This plate hangs 146 mm under a turntable and carries the drive for two arms. Datum: turn axis, plate's top; −y points to the fork. Positions (x, y) in mm:

- Four hanger posts, spigots 16, each with an M8 from below: (0, −192), (±170, 0), (0, 45)
- Reducer, pilot 70, twelve M5 on 132: (102, −133)
- Motor, pilot 50, four M5 on 70: (102, 15)
- Belt idler's pivot, M6: (140, −46)
- Left gear's post, pilot 36, six M6 on 58: (−102, −133)
- Buffer stops, each with a 6 mm dowel midway between two M8 24 apart, in rows at 20.9° and 145.4° to x: (8, −152), (−213, −125)
- M8 switches: home (5.5, −80); limits (−207.5, −76), (14, −103), adjustable by nearly 2° about the left gear
- Cable sleeve, outside 65: (0, 0)

The gears mesh at 204 and must stand under the arms' shafts. Peak torque is 333 N m. Switch leads are tied under the plate to a saddle, M4 at (−95, −88), and rise from below to a hub at (−92, 46), held by two M4 96 apart along x. Everything turns past a cable clamp 280 from the axis. 24 a year.

Position matters most here: the gears must mesh at 204 mm and also stand under shafts that come down from the turntable. So the seats of reducer, gear post, motor, sleeve and hanger posts are all bored in one set-up, in a 12 mm plate of aluminium 6061, milled and anodised. The hanger posts' seats are 5 mm deep and locate the plate; screws from below only hold it.

At peak the gears push their two mountings in opposite directions with 333 N m / 0.204 m = 1630 N each, square to the line between them, and apart with 1630 N × tan 20° = 590 N. The reducer's own torque balances the first within the plate, and the plate itself holds the second, so neither loads the hangers.

The outline follows what it carries and stays within 271 mm of the turn axis, 9 mm short of the cable clamp. A window of 94 × 95 mm lets the switch leads up to their hub.

The limit switches sit in slots that allow 4 mm either way at radius 120, or 1.9°. The home switch has a plain thread.

CAD program (OpenSCAD, mm):

```openscad
// Reach plate.

$fn = 96;
eps = 0.01;

// Clearance holes
CLEARANCE_M6 = 6.6;
CLEARANCE_M8 = 9;

DOWEL_D = 6;
SWITCH_D = 8;
MODULE = 2;
SHOULDER_TEETH = 102;
PLATE_T = 12;
MOTOR_PILOT = 50;
MOTOR_BOLT_CIRCLE = 70;
STRIKER_W = 24;
SHOULDER_Y = -133;
SPREAD = 19;
REACH = 121.5;
REACH_OVERRUN = 1.5;
SHOULDER_X = MODULE * SHOULDER_TEETH / 2;
KEY_TURN = 180 + 90 / SHOULDER_TEETH;  // from the left arm's direction to the left gear's first tooth
IDLER_THROW = 5;

// Corners as [x, y, radius], counterclockwise
REACH_PLATE = [
    [-165, -210, 20], [150, -210, 20], [186, -160, 20], [186, 20, 15],
    [140, 60, 15], [-140, 60, 15], [-215, -10, 20], [-241, -124, 8]
];
REACH_WINDOW = oblong(94, 95, 20, -92, -18);

GUIDE_SLEEVE_D = 65;
HANGERS = [[0, -192], [170, 0], [-170, 0], [0, 45]];
HANGER_SPIGOT = 16;
HANGER_SEAT = 5;
REACH_REDUCER_PILOT = 70;
REACH_REDUCER_BOLT_CIRCLE = 132;
REACH_REDUCER_AT = [SHOULDER_X, SHOULDER_Y];
GEAR_POST_PILOT = 36;
GEAR_POST_BOLT_CIRCLE = 58;
GEAR_POST_AT = [-SHOULDER_X, SHOULDER_Y];
MOTOR_BELT_SPAN = 148;
MOTOR_IDLER = [38, 82];  // its throw lies along the belt, whose path can be set from 448.3 to 452.9
REACH_MOTOR_AT = REACH_REDUCER_AT + [0, MOTOR_BELT_SPAN];
REACH_STRIKER_ANGLE = 72;
REACH_STOP_R = 96;
STOP_T = 30;
BUFFER_L = 30;
REACH_SWITCH_R = 120;
REACH_LIMIT = 7.7;
REACH_HOME = 4;
SWITCH_SLOT = [16.5, 8.5];
REACH_DIAL = -SPREAD - 90 + KEY_TURN + REACH_STRIKER_ANGLE;
BUFFER_OFFSET = STRIKER_W / 2 + BUFFER_L + STOP_T / 2;
REACH_STOPS = [[-REACH - REACH_OVERRUN, -1], [REACH_OVERRUN, 1]];  // angle, side
STOP_SCREW_X = 12;
HUB_SCREW_X = 48;
PLATE_SADDLE_AT = [-95, -88];
TABLE_HUB_AT = [-92, 46];

function oblong(width, height, radius, u = 0, v = 0) =
    [for (c = [[-1, -1], [1, -1], [1, 1], [-1, 1]])
        [u + c[0] * width / 2, v + c[1] * height / 2, radius]];

function xy(p) = [p[0], p[1]];
function unit(v) = v / norm(v);

// The arc that rounds corner b between its neighbours a and c
function corner_arc(a, b, c, steps = 24) =
    let (
        u = unit(xy(a) - xy(b)),
        v = unit(xy(c) - xy(b)),
        half = acos(u * v) / 2,
        centre = xy(b) + unit(u + v) * b[2] / sin(half),
        start = atan2(u[0], -u[1]),
        sweep = 180 - 2 * half
    )
    [for (k = [0 : steps])
        centre + b[2] * [cos(start + sweep * k / steps), sin(start + sweep * k / steps)]];

module outline(corners) {
    n = len(corners);
    polygon([for (i = [0 : n - 1])
        each corner_arc(corners[(i + n - 1) % n], corners[i], corners[(i + 1) % n])]);
}

module holes(diameter, spots = [[0, 0]]) {
    for (p = spots) translate(p) circle(d = diameter);
}

module bolt_circle(diameter, count, hole, start = 0) {
    for (k = [0 : count - 1])
        rotate(start + 360 * k / count) translate([diameter / 2, 0]) circle(d = hole);
}

// A slot along y
module slot(length, width) {
    hull()
        for (s = [-1, 1]) translate([0, s * (length - width) / 2]) circle(d = width);
}

// Places on the dial of the reach axis
module on_dial(angle, radius, offset = 0) {
    translate(GEAR_POST_AT) rotate(REACH_DIAL + angle) translate([radius, offset]) children();
}

// Chamfers the mouth of a bore that opens at the top
module lead_in(diameter, spot, width = 0.5) {
    r = diameter / 2;
    translate([spot[0], spot[1], -width - eps])
        cylinder(h = width + 2 * eps, r1 = r - eps, r2 = r + width + eps);
}

module through_holes() {
    outline(REACH_WINDOW);
    holes(REACH_REDUCER_PILOT, [REACH_REDUCER_AT]);
    holes(MOTOR_PILOT, [REACH_MOTOR_AT]);
    holes(GEAR_POST_PILOT, [GEAR_POST_AT]);
    holes(GUIDE_SLEEVE_D);  // cables pass here, on the turn axis

    // Switches
    on_dial(REACH_HOME - REACH, REACH_SWITCH_R) circle(d = SWITCH_D);  // M8 x 1
    for (a = [REACH_LIMIT, -REACH - REACH_LIMIT])
        on_dial(a, REACH_SWITCH_R) slot(SWITCH_SLOT[0], SWITCH_SLOT[1]);

    // Stops, each with a dowel between two screws
    for (stop = REACH_STOPS)
        on_dial(stop[0], REACH_STOP_R, stop[1] * BUFFER_OFFSET) {
            circle(d = DOWEL_D);
            holes(CLEARANCE_M8, [[-STOP_SCREW_X, 0], [STOP_SCREW_X, 0]]);
        }

    // Clearance holes
    holes(CLEARANCE_M8, HANGERS);
    holes(CLEARANCE_M6, [REACH_REDUCER_AT + MOTOR_IDLER + [0, IDLER_THROW]]);
    translate(GEAR_POST_AT) bolt_circle(GEAR_POST_BOLT_CIRCLE, 6, CLEARANCE_M6);

    // Tapped holes: M5 for the reducer and the motor, M4 for the hub and the tie saddle
    translate(REACH_REDUCER_AT) bolt_circle(REACH_REDUCER_BOLT_CIRCLE, 12, 5);
    translate(REACH_MOTOR_AT) bolt_circle(MOTOR_BOLT_CIRCLE, 4, 5, 45);
    translate(TABLE_HUB_AT) holes(4, [[-HUB_SCREW_X, 0], [HUB_SCREW_X, 0]]);
    holes(4, [PLATE_SADDLE_AT]);
}

module reach_plate() {
    difference() {
        translate([0, 0, -PLATE_T])
            linear_extrude(PLATE_T)
                difference() {
                    outline(REACH_PLATE);
                    through_holes();
                }
        lead_in(GEAR_POST_PILOT, GEAR_POST_AT);
        lead_in(GUIDE_SLEEVE_D, [0, 0]);
        translate([0, 0, -HANGER_SEAT])
            linear_extrude(HANGER_SEAT + eps)
                holes(HANGER_SPIGOT, HANGERS);
    }
}

reach_plate();
```
